Two belt drives run on the outside of a robot's wrist, one on each flank, and each needs a guard that people can bump into. The flank is flat, about 80 mm high at the rear and 76 mm at the front, where it ends in a half circle round the tilt axis. It reaches 170 mm back from that axis. Six M3 threads lie at 29, 68 and 158 mm back, 31.5 mm above and below the middle. Pulleys and a motor's tail stand up to 13.4 mm off the flank, and a gasket of 0.8 mm goes underneath. Nothing may stand more than 20 mm off the flank, or the wrist gets too bulky near the set. The guard should flow into the rounded castings around it. That makes 200 a year for 100 robots.

The shape is curved all over and only 200 are needed a year, too few to pay for a mould. I print it in PA12 powder, which is tough enough for knocks and needs no draft. The shell is 2 mm thick and stands 18.5 mm off the flank at most. Inside, that leaves 3.1 mm over the middle of the pulleys and about 1 mm at their rims.

Top and bottom are alike, so the same piece turned over fits the other flank and there is one part to stock. Six bosses of 10.4 mm carry the screws. Each head sinks into the skin and bears on 4 mm of solid nylon, so nothing sticks out to catch a sleeve. The rear end stops half a millimetre short of the flank's end. A shallow field on the outside is sunk by 0.5 mm, which leaves 1.5 mm of wall there.

The part in build123d (millimetres):

```python
"""Wrist cover.

The origin lies on the tilt axis in the middle of the wrist, 49 mm inside the flank. X points forward and Y out of the flank.
"""

import math
from collections import namedtuple
from dataclasses import dataclass, replace
from functools import cache
from build123d import *

PITCH = {3: 0.5, 4: 0.7, 5: 0.8, 6: 1.0, 6.35: 1.27, 8: 1.25, 10: 1.5, 12: 1.75, 16: 2.0}
CLEARANCE = {3: 3.4, 4: 4.5, 5: 5.5, 6: 6.6, 8: 9, 10: 11, 12: 13.5, 16: 18}
LEAD_IN = 0.5
DRILL_POINT = 140
X = Vector(1, 0, 0)
Y = Vector(0, 1, 0)


def facing(normal, x=0, y=0, z=0):
    """The plane through a point that looks along normal. Its first axis is X, or Y if it looks along X."""
    return Plane((x, y, z), x_dir=Y if abs(normal.X) > 0.99 else X, z_dir=normal)


def polar(radius, angle, u=0, v=0):
    return u + radius * math.cos(math.radians(angle)), v + radius * math.sin(math.radians(angle))


def rounded_box(u0, u1, v0, v1, r):
    return ((u0 + r, v0 + r, r), (u1 - r, v0 + r, r), (u1 - r, v1 - r, r), (u0 + r, v1 - r, r))


@dataclass(frozen=True)
class Holes:
    """Like holes that go down from a face.

    kind: "drill", "tap", "ream", "pocket" (flat floor), "bore" (a fitting pocket) or "seat" (a bore with a lead-in).
    lift: the height of cast stock or rounding that the hole passes before it reaches the face.
    fine: the pitch of a fine thread.
    tip: the drill's point angle.
    sink: the diameter of a 90 degree countersink.
    """
    plane: Plane
    spots: tuple
    d: float
    depth: float
    kind: str = "drill"
    through: bool = False
    lift: float = 0
    fine: float = 0
    tip: float = DRILL_POINT
    sink: float = 0

    def places(self, above=0):
        return [self.plane.location * Pos(u, v, above) for u, v in self.spots]

    def clearance(self, grip, lift=0):
        """The holes that the screws of these threads pass in a piece of that thickness."""
        return Holes(self.plane.offset(grip), self.spots, CLEARANCE[self.d], grip, through=True, lift=lift)

    def counterbores(self, d, depth):
        return Holes(self.plane.offset(depth), self.spots, d, depth, "pocket")

    def from_behind(self):
        """The same through holes, seen from their other end."""
        back = Plane(self.plane.offset(-self.depth).origin, x_dir=self.plane.x_dir, z_dir=-self.plane.z_dir)
        return replace(self, plane=back, spots=tuple((u, -v) for u, v in self.spots))

    def moved(self, place):
        return replace(self, plane=Plane(place * self.plane.location))

    def threads(self):
        return [{"male": False, "d": self.d, "pitch": self.pitch, "from": list(a.position), "to": list(b.position)}
                for a, b in zip(self.places(), self.places(-self.depth))]

    @property
    def pitch(self):
        return self.fine or PITCH.get(self.d, 0)

    @property
    def drill_size(self):
        return {"tap": round(self.d - self.pitch + 0.01, 1), "ream": round(self.d - 0.2, 1)}.get(self.kind, self.d)

    @property
    def drill_depth(self):
        """To the end of the full diameter."""
        return self.depth + (0 if self.through else {"tap": 2.5 * self.pitch, "ream": 1}.get(self.kind, 0))

    @property
    def point(self):
        return self.drill_size / 2 / math.tan(math.radians(self.tip / 2))


GASKET = 0.8
FORK_REAR = -170
TUBE_R = (52.5, 49)
FORK_HALF = 49
NOSE_R = 38
Oval = namedtuple("Oval", "half high y z r")
WRIST_HALF = 67.5
ROOT_OVAL, NOSE_OVAL = Oval(WRIST_HALF, TUBE_R[1], 34, 13, 31), Oval(WRIST_HALF, NOSE_R + 2, FORK_HALF, 25.2, 13)
COVER_WALL, COVER_GRIP, COVER_BOSS_D, COVER_REAR = 2, 4, 10.4, FORK_REAR + 0.5
COVER_SPOTS = tuple((x, s * 31.5) for x in (-29, -68, -158) for s in (1, -1))
COVER_FIELD, COVER_DIMPLES, COVER_SINK = (-122, -20, -14, 14), ((24, 6), (24, -6)), 0.5
FORK_SIDES = {"far": facing(Y, y=FORK_HALF), "near": facing(-Y, y=-FORK_HALF)}


def belt_path(circles, inset=0):
    """The taut outline round circles (u, v, r), anticlockwise; a negative r is a hollow. Gives (centre, r, start, middle, end) of each arc."""
    normals = []
    for (u0, v0, r0), (u1, v1, r1) in zip(circles, (*circles[1:], circles[0])):
        normals.append(math.atan2(v1 - v0, u1 - u0) - math.acos((r0 - r1) / math.hypot(u1 - u0, v1 - v0)))
    arcs = []
    for k, (u, v, r) in enumerate(circles):
        first, last = normals[k - 1], normals[k]
        sweep = (last - first) % math.tau if r > 0 else -((first - last) % math.tau)
        arcs.append(((u, v), r - inset, *((u + (r - inset) * math.cos(a), v + (r - inset) * math.sin(a)) for a in (first, first + sweep / 2, last))))
    return arcs


def outline(circles, inset=0):
    arcs, edges = belt_path(circles, inset), []
    for arc, following in zip(arcs, arcs[1:] + arcs[:1]):
        edges += [Edge.make_three_point_arc(*arc[2:]), Edge.make_line(arc[4], following[2])]
    return Face(Wire(edges))


def turned(*points):
    """A solid of revolution about Z, from the corners (r, z) of its section."""
    return Solid.revolve(Face(Wire.make_polygon([(r, 0, z) for r, z in points])), 360, Axis.Z)


def drill(*groups):
    """Cuts groups of holes in the piece that is being built."""
    for holes in groups:
        r, top, floor = holes.d / 2, holes.lift, -holes.depth
        bevel = LEAD_IN if holes.kind == "seat" else holes.sink / 2 - r
        mouth = [(r + bevel, 0), (r, -bevel)] if bevel > 0 else [(r, top)]
        if holes.through or holes.kind in ("seat", "bore", "pocket"):
            end = [(0, floor)]
        else:
            core = [(holes.drill_size / 2, floor), (holes.drill_size / 2, -holes.drill_depth)] if holes.kind != "drill" else []
            end = [*core, (0, -holes.drill_depth - holes.point)]
        cutter = turned((0, top), *mouth, (r, floor), *end)
        add([place * cutter for place in holes.places()], mode=Mode.SUBTRACT)


def oval(shape, grow=0, share=1):
    """An oval, larger all round by grow. With a share under 1 it fades into the circle of that radius."""
    half, high, y, z, r = shape
    first, last = 2 * math.degrees(math.atan2(half - y - r, z)), 90 - 2 * math.degrees(math.atan2(high - z - r, y))
    corner = [polar(share * r + grow, a, share * y, share * z) for a in (first, (first + last) / 2, last)]
    upper = [*corner, (0, share * high + grow), *((-u, v) for u, v in reversed(corner)), (-share * half - grow, 0)]
    points = [*upper, *((-u, -v) for u, v in upper), upper[0]]
    return Wire([Edge.make_three_point_arc(*points[k:k + 3]) for k in range(0, 16, 2)])


ALONG_X = facing(X)


@cache
def wrist_skin(grow=0):
    """The wrist's casting and both covers as one body: it tapers from the rear to the tilt axis, and is domed about that axis."""
    with BuildPart() as skin:
        loft([facing(X, x) * Face(oval(shape, grow)) for x, shape in ((FORK_REAR, ROOT_OVAL), (0, NOSE_OVAL))], ruled=True)
        revolve(split(ALONG_X * Face(oval(NOSE_OVAL, grow)), Plane.XY, mode=Mode.PRIVATE).face(), Axis.Y, 180)
    return skin.solid()


joint = FORK_SIDES["far"].offset(GASKET)
holes = Holes(joint, COVER_SPOTS, 3, 0).clearance(COVER_GRIP)
with BuildPart() as room:
    add(wrist_skin(-COVER_WALL))
    split(bisect_by=facing(X, COVER_REAR + COVER_WALL))
    drill(Holes(joint, COVER_SPOTS, COVER_BOSS_D, 1, "pocket", lift=WRIST_HALF))
with BuildPart() as sunk:
    with BuildSketch(joint):
        add(outline(rounded_box(*COVER_FIELD, 2)))
        with Locations(*COVER_DIMPLES):
            Circle(2.5)
    extrude(amount=WRIST_HALF)
    add(wrist_skin(-COVER_SINK), mode=Mode.SUBTRACT)
with BuildPart() as cover:
    add(wrist_skin())
    split(bisect_by=joint)
    split(bisect_by=facing(X, COVER_REAR))
    add([room.part, sunk.part], mode=Mode.SUBTRACT)
    drill(holes, holes.counterbores(6.4, WRIST_HALF))

result = cover.part
```
